A visible ring joins the dome of a pool robot to its dirt tray; the origin is on the floor under the robot's centre, y along travel. The dome's foot, 303 x 316 mm, stands at z = 76 mm and climbs by 28.5 mm over each wheel, between y = -65 and 65, with screw bosses at (±131, ±103) and (±45, ±146), and the tray's flange, 324 x 337 mm, lies at z = 52 to 55. The ring must press on the filter frame's border, at z = 61, so that no water passes between them, and close against two wheel housings at the sides, arches about z = 40 whose radius grows from 47 mm at x = ±134 to 47.3 mm at x = ±162.5. Four latch hooks bear on it at (±157.6, ±63.5), z = 77.6, with 30 N each when the robot is lifted full. It faces sun and chlorinated water, and 100,000 are made a year.

One ring has to seat, seal and latch. ASA keeps its colour in sun without paint, and a two-plate mould forms the ring without slides.

A deck 3 mm thick carries the dome's foot and has eight 3.9 mm holes for its screws. Outside it a skirt drops to z = 47, which hides the tray's flange and centres the ring on it. Under the deck a rib reaches down 10.5 mm, to z = 62.5. It tapers from 2.8 mm at the root to 1.8 mm at the foot, so it leaves the mould easily and presses on a narrow line. It carries a glued-on U-profile of soft closed-cell EPDM sponge, 2 mm thick under the foot, which is squeezed by 0.5 mm on the filter's frame. A hard rib down to z = 61 would only touch the frame, and a few tenths of a millimetre of warp would let water through.

A sponge of at most 35 kPa at that squeeze pushes back with 1100 x 1.8 x 0.035 = 69 N, or 17 N a hook. Hooks that just meet the beads would let it lift the ring. The latches' designer is therefore asked to set the hooks 0.5 mm lower, so that they pull the ring down; a latch then takes about twice the push to close.

At each wheel the ring climbs by 28.5 mm to pass over the housing. There its rib and skirt are cut to a radius that grows with the housing's, from 48.6 mm at the rib to 48.8 mm at the ring's outside. That is 1.5 mm off the housing, and the sponge profile runs on along the rib's arch, again squeezed by 0.5 mm. Without it even a gap of 0.39 mm would let the pump draw unfiltered water through.

Four beads, 11 x 1.6 mm on top, meet the hooks. At 30 N each from the lifted robot, and 17 N from the sponge, that is 2.7 MPa at most.

The part in build123d (millimetres):

```python
"""Rim."""

import math
from build123d import *

SIDES = (1, -1)
THICK = 3  # walls of the rim's deck and of the wheel housing
LARGE_CLEAR = 3.9
DOME_X, DOME_Y, SQUARE, RIM_W = 151.5, 158, 0.81, 14
RIM_LOW, RIM_EDGE, SEAT = 47, 73, 76  # heights of the rim's lower edge, its shoulder and the dome's seat
RIM_IN = 29  # from the outside to the rim's inner edge
RIM_RIB = [(0, 21), (20, 21), (34, 18.5), (48, 24), (62, 18.5), (90, 17)]  # direction and inset of the rib that seals on the screen's frame
ARCH_RISE, ARCH_HALF, ARCH_LEAN = 28.5, 65, 3  # the rim climbs over each wheel
ARCH_GAP = 1.46  # between rim and wheel housing, closed by the rib's sponge profile; the cut's draft starts 4 mm further in than the housing's, and makes it 1.5
RIM_SCREW_INSET, RIM_SCREW_TURNS = 24.5, (36, 73)
TRAY_TOP = 58
HOUSING_R = 44
WHEEL_D = 80
AXLE_Z = WHEEL_D / 2
BEAD_X, BEAD_Y, BEAD_W, BEAD_L, BEAD_Z = 157.6, 63.5, 1.6, 11, 77.6  # the catch under each hook
SCREEN_T = 3
SCREEN_TOP = TRAY_TOP + SCREEN_T
RIB_FOOT = SCREEN_TOP + 1.5  # leaves room for the glued-on EPDM sponge profile, 2 thick and squeezed by 0.5


def tan(degrees):
    return math.tan(math.radians(degrees))


def pin(d, z0, z1, draft=1):
    """A drafted round boss or core pin: d across at z0, narrowing toward z1."""
    plane = Plane((0, 0, z0), x_dir=(1, 0, 0), z_dir=(0, 0, z1 - z0))
    high = abs(z1 - z0)
    return Solid.make_cone(d / 2, d / 2 - high * tan(draft), high, plane) if draft else Solid.make_cylinder(d / 2, high, plane)


def block(w, l, z0, z1, draft=1, r=0):
    """A drafted block, rib or pocket: w by l at z0 with corners of radius r, narrowing toward z1."""
    high = abs(z1 - z0)
    if draft < 0:
        more = high * tan(-draft)
        return block(w + 2 * more, l + 2 * more, z1, z0, -draft, r and r + more)
    with BuildPart() as part:
        with BuildSketch():
            RectangleRounded(w, l, r) if r else Rectangle(w, l)
        extrude(amount=high, taper=draft)
    return Pos(0, 0, z0) * Rot(0 if z1 > z0 else 180, 0, 0) * part.part.solid()


def both_ends(shape):
    """A feature and its twin, half a turn round."""
    return [shape, Rot(0, 0, 180) * shape]


def ease(t):
    """A smooth step from 0 to 1."""
    t = min(max(t, 0), 1)
    return t * t * (3 - 2 * t)


def plan(turn, inset):
    """The point of the rim's outline in that direction, moved inward by inset."""
    c, s = math.cos(math.radians(turn)), math.sin(math.radians(turn))
    reach = math.sqrt(2 / (1 + math.sqrt(1 - 4 * SQUARE * (c * s) ** 2)))
    u, v = reach * c, reach * s
    out = Vector(u * (1 - SQUARE * v * v) / DOME_X, v * (1 - SQUARE * u * u) / DOME_Y).normalized()
    return Vector(DOME_X * u, DOME_Y * v) + out * (RIM_W - inset)


def rib_inset(turn):
    """How far inside the rim's outline its rib runs in that direction."""
    turn = 90 - abs(turn % 180 - 90)
    return RIM_RIB[0][1] + sum((after - before) * ease((turn - start) / (end - start)) for (start, before), (end, after) in zip(RIM_RIB, RIM_RIB[1:]))


def rail(inset, z, climbs=False, leans=False, rib=False):
    """A closed line round the robot at height z, inset from the rim's outside or from its rib; it may climb the wheel arches, and lean in there."""
    points = []
    for turn in range(90, 450, 4):
        arch = max(1 - (plan(turn, RIM_W).Y / ARCH_HALF) ** 2, 0) ** 2
        points.append(plan(turn, inset + ARCH_LEAN * arch * leans + rib_inset(turn) * rib) + Vector(0, 0, z + ARCH_RISE * arch * climbs))
    return Wire([Edge.make_spline(points, periodic=True, parameters=list(range(len(points) + 1)))])


def ring(*rails):
    """The solid between rails that stand at the corners of its section; a list of rails is a rounded corner."""
    groups = [r if isinstance(r, list) else [r] for r in rails]
    faces = [f for g in groups if len(g) > 1 for f in Shell.make_loft(g).faces()]
    faces += [Face.make_surface_from_curves(a[-1].edge(), b[0].edge()) for a, b in zip(groups, groups[1:] + groups[:1])]
    return Solid(Shell(faces)).fix()


RIM_SCREWS = [(p.X * i, p.Y * j) for p in (plan(t, RIM_SCREW_INSET) for t in RIM_SCREW_TURNS) for i in SIDES for j in SIDES]


def four(x, y):
    """Four places, mirrored about both centre lines."""
    return [(x * i, y * j) for i in SIDES for j in SIDES]


def at(places, shape):
    return [Pos(*p) * shape for p in places]


def wheel_arch(r, x0, x1, draft=0):
    """An arch of radius r over the right wheel from x0 to x1, with legs that spread toward the floor."""
    with BuildPart() as arch:
        for x, radius in ((x0, r), (x1, r + (x1 - x0) * tan(draft))):
            with BuildSketch(Plane.YZ.offset(x)):
                with BuildLine():
                    top = CenterArc((0, AXLE_Z), radius, 2, 176)
                    foot = (top @ 0).X + (top @ 0).Y * tan(2)
                    Polyline(top @ 1, (-foot, 0), (foot, 0), top @ 0)
                make_face()
        loft(ruled=True)
    return arch.part.solid()


def rim_outside():
    """The rim's rails from the foot of its skirt over the shoulder to its inner edge."""
    shoulder = [rail(i, RIM_EDGE + z, True, True) for i, z in ((0.5, -3.4), (0.8, -2.1), (1.6, -1), (2.7, -0.3), (3.8, 0.1))]
    return [rail(0, RIM_LOW), shoulder, rail(12.5, SEAT, True, True), rail(RIM_IN, SEAT, True)]


def rim_underside():
    """The rails back from there: deck, the rib that holds the screen down, and skirt."""
    under = SEAT - THICK
    rib = [rail(1.4, under, True, rib=True), rail(0.9, RIB_FOOT, rib=True), rail(-0.9, RIB_FOOT, rib=True), rail(-1.4, under, True, rib=True)]
    return [rail(RIM_IN, under, True), *rib, rail(12.9, under, True, True), rail(3.4, RIM_EDGE - 3.2, True, True), rail(2.8, RIM_LOW)]


def rim_beads():
    """Beads for the latches' hooks."""
    return at(four(BEAD_X, BEAD_Y), block(BEAD_W, BEAD_L, BEAD_Z, RIM_EDGE - 0.4, -8))


def rim_openings():
    """The arches over the wheels, and the screw holes."""
    return [*both_ends(wheel_arch(HOUSING_R + THICK + ARCH_GAP, 130, 220, 0.6)), *at(RIM_SCREWS, pin(LARGE_CLEAR, SEAT - THICK - 1, SEAT + 1, 0))]


with BuildPart() as rim:
    add(ring(*rim_outside(), *rim_underside()))
    add(rim_beads())
    add(rim_openings(), mode=Mode.SUBTRACT)

result = rim.part
```
